- This piece closes a micro servo from below, over the motor's tail and the circuit board, and lets the lead out.
- Datum: output axis, main underside z = 0, x toward the motor. It meets the case body at z = 3, on an outline 15.2 x 8, x from -4 to 11.2.
- The body's open bay is 7.2 wide from x = -3.6, with one corner slanted round a screw; the board's underside is at z = 3.5.
- Motor: 7 mm, axis (7.2, 0), rear end z = 0.5; its 4 mm brush cap reaches z = -0.5.
- Two live tags stand out of the motor's side as far as x = 3.3, at y = -0.1 and 0.9, z = 0.9; their wires run above the cover's floor to the board. A PET film 2.2 x 4.4 x 0.1, centred on (2.5, 0), is glued to that floor to insulate it.
- Flat lead: leaves downward at (-0.4, 0) through a grommet with a neck of 4.2 x 2.2, 0.5 high.
- M1 x 11 screws at (-2.8, -2.8) and (10.3, 3.1), heads 1.6 x 0.5; their threads start at z = 9.3.
- The owner must be able to take it off. Extra mass helps the truck.
- 5,000 needed yearly.

Brass C360, milled, adds the wanted mass. The brush cap reaches below the main underside, so a local bulge 1.05 mm deep covers it instead of a deeper cover everywhere. The floor under the cap is 0.4 mm thick, with 0.15 mm of air above it.

A lip 0.4 mm high enters the body's bay with 0.03 mm of play a side. Together with the motor's can, which has 0.025 mm a side in its pocket, it locates the cover sideways and against a shift away from the motor; toward the motor the screws do, with 0.05 mm a side in their holes. The lip stays 0.1 mm below the board. Its end corners are rounded, so it tapers out at x = 2.4, before the motor.

The floor is 0.5 mm thick at the lead, to suit the grommet's neck. The front screw head is sunk 0.55 mm; the rear one lies on the flat beside the bulge, whose outline is slanted to clear it.

Outline, bulge and screw holes are milled from below first. Lip and pockets follow, so that the vice closes on solid metal rather than on 0.475 mm walls.

The model, in CadQuery:

```python
"""Bottom cover."""

import math
import cadquery as cq

CASE_L, CASE_W, CORNER_R = 15.2, 8, 0.6
LEFT, RIGHT = -CASE_W / 2, CASE_L - CASE_W / 2
BOTTOM_H = 3
EDGE_R, BREAK = 0.25, 0.1  # rounded outer edges; chamfer at seams and mouths
TOOL_R = 0.8  # inside corners of pockets
LIP_H, LIP_PLAY, LIP_END = 0.4, 0.03, 2.6  # lip that locates the bottom cover
UNDER_R = 0.2  # round the underside
BULGE_H, BULGE_INSET, BULGE_R = 1.05, 0.25, 1
BULGE_FRONT_X, BULGE_TIP = 6.25, (4.3, -0.4)
BULGE_BACK = [(RIGHT - BULGE_INSET, 0.9), (8.2, 2.8), (4.9, 2.8)]  # clears the rear screw
FLOOR_T, TAIL_FLOOR, WELL_R = 0.5, 0.4, 2.2
FRONT_INSET, REAR_INSET, SCREW_CLEAR, SCREW_SINK_D, SCREW_SINK = 1.2, 0.9, 1.1, 1.75, 0.55
SCREWS = [(LEFT + FRONT_INSET, FRONT_INSET - CASE_W / 2), (RIGHT - REAR_INSET, CASE_W / 2 - REAR_INSET)]
MOTOR_AT = (7.2, 0)
MOTOR_D = 7
GLUE_PLAY = 0.05
BAY_X, BAY_W, BAY_CORNER = -3.6, 7.2, 3.1  # BAY_CORNER: from the output axis to the slant at the screw
LEDGE_W = 0.35
LEAD_EXIT = (-0.4, 0)
SLOT_L = 4.2
SLOT_W = 2.2


def make_bulge():
    front = BULGE_INSET - CASE_W / 2
    points = [(BULGE_FRONT_X, front), (RIGHT - BULGE_INSET, front), *BULGE_BACK, BULGE_TIP]
    return (
        cq.Workplane("XY")
        .polyline(points).close()
        .extrude(-BULGE_H)
        .edges("|Z").fillet(BULGE_R)
        .faces("<Z").edges().fillet(EDGE_R)
    )


def make_bay(inset, end, z0, z1):
    """The board's bay, which ends at x = end; its slanted corner clears a screw and clocks the board."""
    x, y, slant = BAY_X + inset, BAY_W / 2 - inset, (BAY_CORNER - inset) * math.sqrt(2)
    return (
        cq.Workplane("XY", origin=(0, 0, z0))
        .polyline([(x, -slant - x), (y - slant, -y), (end, -y), (end, y), (x, y)]).close()
        .extrude(z1 - z0)
        .edges("|Z").fillet(TOOL_R)
    )


def make_bottom_cover():
    top = BOTTOM_H + LIP_H
    cover = (
        cq.Workplane("XY")
        .center((LEFT + RIGHT) / 2, 0)
        .rect(CASE_L, CASE_W)
        .extrude(BOTTOM_H)
        .edges("|Z").fillet(CORNER_R)
        .faces(">Z").edges().chamfer(BREAK)
        .faces("<Z").edges().fillet(UNDER_R)
        .union(make_bulge())
    )

    # the lip locates in the body and backs up the board
    lip = make_bay(LIP_PLAY, LIP_END, BOTTOM_H, top).faces(">Z").edges().chamfer(BREAK)
    cover = cover.union(lip)

    # The bottom cover's room, from the lead to the motor.
    cover = cover.cut(make_bay(LEDGE_W, MOTOR_AT[0], FLOOR_T, top))

    motor = cq.Workplane("XY", origin=(*MOTOR_AT, BOTTOM_H))
    cover = cover.cut(motor.circle((MOTOR_D + GLUE_PLAY) / 2).extrude(-(BOTTOM_H - TAIL_FLOOR)))
    well = cq.Workplane("XY", origin=(*MOTOR_AT, BOTTOM_H))
    cover = cover.cut(well.circle(WELL_R).extrude(-(BOTTOM_H + BULGE_H - TAIL_FLOOR)))

    slot = cq.Workplane("XY").center(*LEAD_EXIT).slot2D(SLOT_L, SLOT_W, 90).extrude(FLOOR_T)
    screws = cq.Workplane("XY").pushPoints(SCREWS).circle(SCREW_CLEAR / 2).extrude(BOTTOM_H)
    sink = cq.Workplane("XY").pushPoints(SCREWS[:1]).circle(SCREW_SINK_D / 2).extrude(SCREW_SINK)
    return cover.cut(slot).cut(screws).cut(sink)


result = make_bottom_cover()
```
